- Rear ground contact of a 155 N drone that lands vertically on grass and gravel.
- Datum: centre of the lower end of the tail fin, a horizontal ellipse 7.5 mm across and 18 mm along the flight.
- A 5 mm carbon rod stands 7 mm out of that end, 12° from vertical, pointing down and aft.
- The ground lies 11 mm below the datum.
- Load: 21 N down, 10 N sideways.
- 60 a year. Stones wear it.

A bare fin end would put 21 N on about 106 mm² and dig into soft ground. I spread the foot to 16 x 36 mm, with a flat sole of 11 x 28 mm. That is 242 mm² and under 0.1 MPa.

The sides narrow upward to the fin's own ellipse, so the joint has no step. The sole's edge is drawn in over the lowest 4.5 mm, so that it slides over stones when the aircraft drifts.

The socket is 5.3 mm wide, which leaves 0.15 mm of epoxy round the rod, and it leans 12° with it. About 4 mm of nylon stays below the rod's end for wear. Sintered PA12 is tough enough for this, and the slanted blind hole needs no fixture.

The model, in build123d:

```python
"""Tail foot."""

from build123d import *

BOND = 0.3  # on the diameter of a bonded seat
RAKE = 12
FIN_END = (7.5, 18)
TAIL_FOOT = (16, 36, 11)
FOOT_SOCKET = 7
FIN_ROD = (5, 0, 280)


def raised(places, by):
    return [place * Pos(0, 0, by) for place in places]


ROD_IN_FOOT = Rot(-RAKE, 0, 0) * Pos(0, 0, -FOOT_SOCKET)
UP = (Align.CENTER, Align.CENTER, Align.MIN)
CUT = Mode.SUBTRACT


def post(places, d, z0, z1, mode=Mode.ADD):
    """A cylinder from z0 to z1 at each place."""
    with Locations(*raised(places, min(z0, z1))):
        Cylinder(d / 2, abs(z1 - z0), align=UP, mode=mode)


def sole(size, top, heel=0):
    """A rounded foot that narrows upward to its blade."""
    width, length, height = size
    for z, y, (a, b) in ((-height, heel, (width - 5, length - 8)), (2 - height, heel, (width - 1, length - 2)), (4.5 - height, heel, (width, length)),
                         (-3, heel / 2, (width - 3, (length + top[1]) / 2)), (0, 0, top)):
        with BuildSketch(Plane(Pos(0, y, z))) as level:
            Ellipse(a / 2, b / 2)
        yield level.sketch


with BuildPart() as foot:
    loft(list(sole(TAIL_FOOT, FIN_END)), ruled=True)
    post([ROD_IN_FOOT], FIN_ROD[0] + BOND, 0, 10, CUT)

result = foot.part
```
